A gas gauge hangs from its line by one captive nut, which pulls the gauge's gland and an 11.9 x 0.7 mm metal gasket against a 9/16-18 UNF male fitting; 3,000 are needed a year. Measured from the nut's mouth, the gland's sealing bead, on a 7.85 mm circle, crests at 12.7 mm; its head is 11.4 mm across up to 15.5 mm, its collar 12.65 up to 17.5, and its neck 8.9 from there to the gauge's back plate at 25.7. The nut takes a 19.05 mm spanner, turns freely, draws back at least 4 mm, lets a helium sniffer reach the closed seal, and when drawn back still leaves 5 mm free behind a relief plug on that plate, whose flange starts 8.75 mm from the nut's axis; it stays outside the gas at -40 to 60 C, while 150 N pushes sideways 45.7 mm from the mouth.

The side load tips the joint about the bead with 150 x 33 = 4,950 N·mm. To keep the whole ring pressed, the nut must clamp with 2 x 4,950 / 3.9 = 2.5 kN.

I turn it from 316 hexagon bar, 19.05 mm across flats. The thread is silvered against galling, which is allowed outside the gas.

- The thread runs out into a 12.8 mm core without a relief groove, so the gasket is guided to the bead.
- A 9.1 mm back bore passes the 8.9 mm neck and catches the collar on a web 3.1 mm thick.
- Two 1.5 mm ports, 14.3 mm from the mouth, open beside the gland's head, just behind the seal. They leave about 68 mm² of wall: 2,500 / 68 = 37 MPa.
- The rear 8.1 mm is round, 16 mm across. It passes the plug's flange by 0.75 mm, where a hexagon would overlap it.
- At 20.6 mm long, the nut draws back 5.1 mm.

CAD program (OpenSCAD, mm):

```openscad
// Nut.

$fn = 96;
eps = 0.01;

BREAK = 0.2;
NUT_AF = 19.05;
HEX_L = 11.3;
HEX_FACE_D = 18.8;
HEX_CONE = 30;
SHOULDER_L = 12.5;
SHOULDER_R = 0.5;
// a round skirt makes up the standard length
NUT_L = 20.6;
SKIRT_D = 16;
NUT_BORE = 9.1;
THREAD_D = 14.29;
THREAD_L = 9;
// the thread runs out into the core, which guides the gasket to the bead
MOUTH_D = 15;
CORE_D = 12.8;
RUN_OUT = 2.1;
// leak test ports
PORT_D = 1.5;
PORT_AT = 14.3;
BEAD_DEPTH = 12.7;
COLLAR_END = 4.8;

corner_r = NUT_AF / sqrt(3) + BREAK;
cone = (corner_r - HEX_FACE_D / 2) * tan(HEX_CONE);

// points of a quarter arc about (x, y), from angle a to angle b
function arc(x, y, r, a, b, n = $fn / 4) =
    [for (i = [0:n]) let (t = a + (b - a) * i / n) [x + r * cos(t), y + r * sin(t)]];

module body() {
    rotate_extrude()
        polygon(concat(
            [
                [0, 0],
                [HEX_FACE_D / 2, 0],
                [corner_r, cone],
                [corner_r, HEX_L - cone],
                [HEX_FACE_D / 2, HEX_L]
            ],
            arc(HEX_FACE_D / 2 - SHOULDER_R, SHOULDER_L - SHOULDER_R, SHOULDER_R, 0, 90),
            arc(SKIRT_D / 2 + SHOULDER_R, SHOULDER_L + SHOULDER_R, SHOULDER_R, 270, 180),
            arc(SKIRT_D / 2 - SHOULDER_R, NUT_L - SHOULDER_R, SHOULDER_R, 0, 90),
            [[0, NUT_L]]
        ));
}

module hexagon() {
    translate([0, 0, -eps])
        cylinder(r = NUT_AF / sqrt(3), h = NUT_L + 2 * eps, $fn = 6);
}

module bore() {
    core_end = BEAD_DEPTH + COLLAR_END;
    rotate_extrude()
        polygon([
            [0, -eps],
            [MOUTH_D / 2 + eps, -eps],
            [THREAD_D / 2, (MOUTH_D - THREAD_D) / 2],
            [THREAD_D / 2, THREAD_L],
            [CORE_D / 2, THREAD_L + RUN_OUT],
            [CORE_D / 2, core_end],
            [NUT_BORE / 2 + BREAK, core_end],
            [NUT_BORE / 2, core_end + BREAK],
            [NUT_BORE / 2, NUT_L + eps],
            [0, NUT_L + eps]
        ]);
}

module ports() {
    translate([0, 0, PORT_AT])
        rotate([90, 0, 0])
            cylinder(d = PORT_D, h = 2 * NUT_AF, center = true);
}

difference() {
    intersection() {
        body();
        hexagon();
    }
    bore();
    ports();
}
```
